300 a year. This is the left side of a small floor-sweeping robot's bin. It also carries one end of the sweeping rotor and slides on the floor in place of a front wheel.

- Datum: y rearward from its front edge, z up from the ground.
- Bin floor: tabs 19 x 3 mm at y 39.5 and 77.5, z 10.5. Lid: the same tabs at y 41.5 and 79.5, z 78.
- Rotor bush: 4.5 mm outside, at y 10, z 32.
- Back panel: 3 mm thick, leaning back 7°. Its shoulders rest on this part at z 84, where its back face is at y 119.5. A tab 5 mm wide sits 40 mm down the panel.
- Deck: 3 mm thick, underside at z 33, from y 113.6 rearward; it slides in from behind.
- A film touches the ground at y 12.4; its height must stay steady.
- A marker pin, 0.9 mm thick, goes 9 mm down into the top edge at y 4.
- Load on the ground: about 0.8 N. Smooth, dry floors.

A flat side with many slots suits laser-cut 3 mm plywood. The plate is 120 x 82 mm and its lower edge runs 2 mm above the ground.

Only a rounded foot of 12 mm radius, centred at y 18, touches down. That is 5.6 mm behind the film's edge, so the film keeps its height when the robot pitches slightly.

The tab slots are 19.2 x 3.2 mm, with 0.2 mm of play. The panel's slot is turned by 7°, so the joint itself sets the lean. The deck's notch is open at the rear and lets the deck slide in. The bush gets a 4.6 mm hole, 0.1 mm over its size for glue.

The laser can't cut into an edge, so the pin's hole is drilled in a jig: 0.7 mm across, to grip the 0.9 mm pin, and 9.5 mm deep. Two spare 3 mm holes sit low at the rear.

The model, in CadQuery:

```python
"""Left wall, drawn flat: x here is the brief's y and y here is its z. The thickness runs outward from the bin's side, at z = 0."""

import math
import cadquery as cq

PLY = 3
PLAY = 0.2  # of a tab in its slot
SNUG = 0.1  # of a round part in a hole, for glue
BOX_L = 120
WALL_H = 82
RIDE = 2  # walls above the floor
WALL_TOP = RIDE + WALL_H
TAB, TAB_PITCH = 19, 38
FOOT_Y, FOOT_R = 18, 12  # skid on each wall's lower edge
SPARE_HOLES, SPARE_Z, SPARE_D = (95, 106), 6.5, 3
FLOOR_Z, FLOOR_TABS_FROM = 9, 30
FLOOR_TABS = [FLOOR_TABS_FROM + TAB / 2 + i * TAB_PITCH for i in range(2)]
LID_Z = 76.5
LID_FRONT = 32
LID_TABS = [LID_FRONT + TAB / 2 + i * TAB_PITCH for i in range(2)]
PIN_Y = 4
PIN_HOLE_D = 0.7
PIN_HOLE_L = 9.5
LEAN = 7
PANEL_Y = 119.5  # back face at the shoulders
TAN = math.tan(math.radians(LEAN))
SIDE_TAB, SIDE_TAB_H = 5, -40  # a tab into each wall sets the lean
DECK_Z = 33
DECK_TOP = DECK_Z + PLY
DECK_FRONT = PANEL_Y - (WALL_TOP - DECK_TOP) * TAN
ROTOR_Y, ROTOR_Z = 10, 32
SHAFT_D = 3
IDLE_BUSH = (SHAFT_D, 4.5, 5, 7.5, 0.75)
bush = IDLE_BUSH

foot = cq.Workplane("XY").moveTo(FOOT_Y, FOOT_R).circle(FOOT_R).extrude(PLY)

side_slot = (
    cq.Workplane("XY")
    .box(PLY + PLAY, SIDE_TAB + PLAY, PLY, centered=(True, True, False))
    .translate((-PLY / 2, SIDE_TAB_H, 0))
    .rotate((0, 0, 0), (0, 0, 1), -LEAN)
    .translate((PANEL_Y, WALL_TOP, 0))
)

pin_hole = (
    cq.Workplane("XZ", origin=(PIN_Y, WALL_TOP, PLY / 2))
    .circle(PIN_HOLE_D / 2)
    .extrude(PIN_HOLE_L)
)

side = (
    cq.Workplane("XY")
    .moveTo(0, RIDE)
    .rect(BOX_L, WALL_H, centered=False)
    .extrude(PLY)
    .union(foot)
    .pushPoints([(y, FLOOR_Z + PLY / 2) for y in FLOOR_TABS] + [(y, LID_Z + PLY / 2) for y in LID_TABS])
    .rect(TAB + PLAY, PLY + PLAY)
    .cutBlind(PLY)
    .moveTo(DECK_FRONT, DECK_Z)  # notch for the deck
    .rect(BOX_L - DECK_FRONT, PLY + PLAY, centered=False)
    .cutBlind(PLY)
    .cut(side_slot)
    .pushPoints([(y, SPARE_Z) for y in SPARE_HOLES])
    .circle(SPARE_D / 2)
    .cutBlind(PLY)
    .moveTo(ROTOR_Y, ROTOR_Z)
    .circle((bush[1] + SNUG) / 2)
    .cutBlind(PLY)
    .cut(pin_hole)
)

result = side
```
